- Closes the tail of a cart's base and carries its rear instruments.
- Datum: the seam plane with the side panels (depth runs rearward from it), the centre plane and the floor.
- Side panels end at ±240 mm. The seam is 1.5 mm wide.
- Chassis floor: underside 80 mm high, ending 10 mm deep. Deck: 278 mm high, ending 32 mm deep.
- Four ABS blocks hold the cover, 60 mm to either side of the centre: two are screwed under the deck and two onto the chassis floor, and their rear ends are bonded to its inside.
- Handle tubes of 32 mm pass up at ±214 mm. At 327 mm high, their rear surface is 18 mm deep.
- At 222 mm high: a 16 mm switch 80 mm left, a 20 mm socket with flats 80 mm right, and 18 mm sonars 120 mm to either side. All need a flat, upright face.
- Two floor-sensor holders with 23.7 x 14.7 mm spigots, 200 mm high and 166 mm off centre, turned 35 degrees outward.
- Brake levers end 35 mm deep, below the cover, and must be within a foot's or hand's reach.
- Room: 60 mm deep, up to 335 mm high.
- Knocks, wet shoes. 100 a year.

The instruments want a flat face and the levers want access from behind, so the side view has three parts. From 175 to 287 mm high the face is upright, 49 mm behind the seam. Below, it draws in by 28 mm to the edge at 80 mm, so the levers' ends stand about 14 mm proud of it and can be found. Above, it leans in slightly to a top at 327 mm.

I form it from 3 mm ABS over one tool, which suits 100 a year. The flanks and the top lean by 3.5 degrees so that it releases rearward. The upright corners have a 50 mm radius, which keeps the sheet from thinning there and takes knocks well.

All openings are routed after forming: 16.2, 18.3 and 20.2 mm round holes, the last with flats at 19.2 mm, and two turned slots. Two notches 36 mm wide, open to the front, give the handle tubes 2 mm on each side, so the cover goes on from behind.

The part in FreeCAD (millimetres):

```python
"""Rear cover. x runs rearward, and the seam plane lies at x = 118; y runs to the right from the centre plane, and z up from the floor."""

import math
import FreeCAD as App
import Part
from FreeCAD import Vector

WALL = 3  # of the formed cover
SEAM = 1.5
DRAFT = 3.5
HALF_BASE = 240
SKIRT_Z = 80
REAR_SEAM_X = 118
ROLL_R = 10
TAIL_X, TAIL_R, TAIL_TOP = 167, 50, 327
TAIL_FLAT, TAIL_TUCK = (160, 295), (28, 6)  # upright part of the rear cover, and how far it draws in below and above
TUBE_D = 32
RAIL_Y = 214
RAIL_X = (-560, 140)
TAIL_EYE = (166, 200)
TAIL_EYE_AIM = (45, 35)
TAIL_EYE_SLOT = (24, 15)
PANEL_Z, PANEL_PITCH, SONAR_Y, PANEL_HOLES, SOCKET_FLATS = 222, 80, 120, (16.2, 18.3, 20.2), 19.2  # 16 mm push switch, M18 sonars, GX20 socket


def tan(degrees):
    return math.tan(math.radians(degrees))


def box(x0, x1, y0, y1, z0, z1):
    return Part.makeBox(x1 - x0, y1 - y0, z1 - z0, Vector(x0, y0, z0))


def rounded(points):
    """A face through corners (u, v) or (u, v, radius)."""
    corners = [Vector(p[0], p[1], 0) for p in points]
    starts, ends, arcs = [], [], []
    for i, p in enumerate(points):
        corner = corners[i]
        if len(p) < 3:
            starts.append(corner)
            ends.append(corner)
            arcs.append(None)
            continue
        radius = p[2]
        back = (corners[i - 1] - corner).normalize()
        ahead = (corners[(i + 1) % len(corners)] - corner).normalize()
        half = back.getAngle(ahead) / 2
        start = corner + back * (radius / math.tan(half))
        end = corner + ahead * (radius / math.tan(half))
        middle = corner + (back + ahead).normalize() * (radius / math.sin(half) - radius)
        starts.append(start)
        ends.append(end)
        arcs.append(Part.Arc(start, middle, end).toShape())
    edges = []
    for i, arc in enumerate(arcs):
        if arc:
            edges.append(arc)
        edges.append(Part.LineSegment(ends[i], starts[(i + 1) % len(starts)]).toShape())
    return Part.Face(Part.Wire(edges))


def across(face, y0=-300, y1=300):
    """A face given in (x, z), run through from y0 to y1."""
    face = face.rotated(Vector(0, 0, 0), Vector(1, 0, 0), 90)
    return face.translated(Vector(0, y0, 0)).extrude(Vector(0, y1 - y0, 0))


def upright(face, z0, z1):
    return face.translated(Vector(0, 0, z0)).extrude(Vector(0, 0, z1 - z0))


def tail_body(wall=0):
    """The rear cover as a solid; its flanks and its top draw in to the rear by the draft."""
    (low, high), (under, over), start, half = TAIL_FLAT, TAIL_TUCK, REAR_SEAM_X - 60, HALF_BASE - wall
    x, bottom, top = TAIL_X - wall, SKIRT_Z - 25, TAIL_TOP + 25
    lower, upper = math.atan2(under, low - SKIRT_Z), math.atan2(over, TAIL_TOP - high)
    low, high = low + wall * math.tan(lower / 2), high - wall * math.tan(upper / 2)
    side = [(start, bottom), (x - (low - bottom) * math.tan(lower), bottom), (x, low, 90 - wall), (x, high, 90 - wall), (x - (top - high) * math.tan(upper), top), (start, top)]
    plan = [(REAR_SEAM_X + d, s * (half - d * tan(DRAFT))) for d, s in ((-70, -1), (70, -1), (70, 1), (-70, 1))]
    body = across(rounded(side)).common(upright(rounded(plan), 0, 400)).removeSplitter()
    body = body.makeFillet(TAIL_R - wall, [e for e in body.Edges if abs(e.CenterOfMass.y) > 200 and e.BoundBox.XMin > start + 1])

    # everything above the sloping roof
    roof = [(px, TAIL_TOP - wall / math.cos(math.radians(DRAFT)) - (px - REAR_SEAM_X) * tan(DRAFT)) for px in (0, 300)]
    body = body.cut(across(rounded(roof + [(300, 400), (0, 400)]))).removeSplitter()
    top_face = max(body.Faces, key=lambda f: f.CenterOfMass.z)
    return body.makeFillet(ROLL_R - wall, [e for e in top_face.Edges if e.CenterOfMass.x > start + 1])


def tube_notches():
    """Plan of the rear cover's notches round the handle."""
    half = TUBE_D / 2 + 2
    return [rounded([(REAR_SEAM_X - 20, y - half), (RAIL_X[1] - 2, y - half, 14), (RAIL_X[1] - 2, y + half, 14), (REAR_SEAM_X - 20, y + half)]) for y in (-RAIL_Y, RAIL_Y)]


def slot(x0, x1, y, z, angle):
    """A slot for a floor sensor, run through from x0 to x1; the angle is from y towards z."""
    length, width = TAIL_EYE_SLOT
    r = width / 2
    centre = Vector(x0, y, z)
    u = Vector(0, math.cos(math.radians(angle)), math.sin(math.radians(angle)))
    v = Vector(0, -u.z, u.y)
    a, b = centre - u * (length / 2 - r), centre + u * (length / 2 - r)
    wire = Part.Wire([
        Part.LineSegment(a - v * r, b - v * r).toShape(),
        Part.Arc(b - v * r, b + u * r, b + v * r).toShape(),
        Part.LineSegment(b + v * r, a + v * r).toShape(),
        Part.Arc(a + v * r, a - u * r, a - v * r).toShape(),
    ])
    return Part.Face(wire).extrude(Vector(x1 - x0, 0, 0))


def panel_holes():
    """Holes of the power switch, the two sonars, the charge socket and the two floor sensors."""
    switch, sonar, socket = PANEL_HOLES
    x0, x1 = TAIL_X - 10, TAIL_X + 10

    def drill(diameter, y):
        return Part.makeCylinder(diameter / 2, x1 - x0, Vector(x0, y, PANEL_Z), Vector(1, 0, 0))

    flats = box(x0 - 1, x1 + 1, PANEL_PITCH - SOCKET_FLATS / 2, PANEL_PITCH + SOCKET_FLATS / 2, PANEL_Z - socket, PANEL_Z + socket)
    holes = [drill(socket, PANEL_PITCH).common(flats), drill(switch, -PANEL_PITCH)]
    holes += [drill(sonar, s * SONAR_Y) for s in SIDES]
    holes += [slot(x0, x1, s * TAIL_EYE[0], TAIL_EYE[1], 90 + s * TAIL_EYE_AIM[1]) for s in SIDES]
    return holes


SIDES = (-1, 1)

cover = tail_body().common(box(REAR_SEAM_X + SEAM / 2, 300, -300, 300, SKIRT_Z, 400))
cover = cover.cut(tail_body(WALL))
cover = cover.cut([upright(notch, TAIL_TOP - 18, TAIL_TOP + 5) for notch in tube_notches()])
cover = cover.cut(panel_holes())

result = cover.removeSplitter()
Part.show(result)
```
